- Needed: 54 a year, nine in each robot.
- Holds a round encoder board 3 mm above a magnet in the end of a turning pivot.
- Datum: the flat aluminium face round the pivot; the magnet's face is level with it.
- The board is 27 mm across. It and the frame share two M2 screw positions, 10.5 mm either side of the axis.
- Pivot and bearing inner ring turn inside a circle of 10.7 mm and must not be touched.
- The board's underside has bare solder joints.
- The magnet's field must reach the sensor undisturbed.
- Load: the board and its light plug. Indoors.

This is a spacer whose thickness is its function: 3 mm sheet sets the distance from magnet to board directly. Acetal is non-magnetic, so it leaves the field alone, and it insulates the solder joints from the aluminium frame.

The outline is a plain ring, laser cut, with its small holes made afterwards. The outside is 28 mm, so that the edge of the 27 mm board is supported all round. The 14 mm opening clears the turning ring by more than 1.6 mm on each side.

Two 2.4 mm holes lie 10.5 mm from the axis, midway across the ring, which leaves 2.3 mm of material on either side. The board's own screws pass through them into the frame, so the mount needs no fixings of its own.

CAD program (build123d, mm):

```python
"""Encoder mount."""

from build123d import *

X, Y, Z = Vector(1, 0, 0), Vector(0, 1, 0), Vector(0, 0, 1)
CUT = Mode.SUBTRACT
CLEAR = {2: 2.4, 2.5: 2.9, 3: 3.4, 4: 4.5, 5: 5.5, 6: 6.6, 8: 9, 10: 11}
ENCODER_D = 27
ENCODER_GAP = 3
ENCODER_SCREWS = [(10.5, 0), (-10.5, 0)]


def aim(at, way=Z, across=None):
    """A place at a point, with its z along way."""
    way = Vector(way).normalized()
    across = Vector(across or (X if abs(way.X) < 0.9 else Y))
    return Plane(at, x_dir=across - way * across.dot(way), z_dir=way).location


def rod(d, points, way, length, mode=Mode.ADD):
    with Locations(*(aim(p, way) for p in points)):
        Cylinder(d / 2, length, align=(Align.CENTER, Align.CENTER, Align.MIN), mode=mode)


def bore(d, points, way, depth):
    rod(d, points, way, depth, CUT)


def on_z(z, spots=((0, 0),)):
    return [(x, y, z) for x, y in spots]


with BuildPart() as mount:
    rod(ENCODER_D + 1, on_z(0), Z, ENCODER_GAP)
    bore(14, on_z(0), Z, ENCODER_GAP)
    bore(CLEAR[2], on_z(0, ENCODER_SCREWS), Z, ENCODER_GAP)

result = mount.part
```
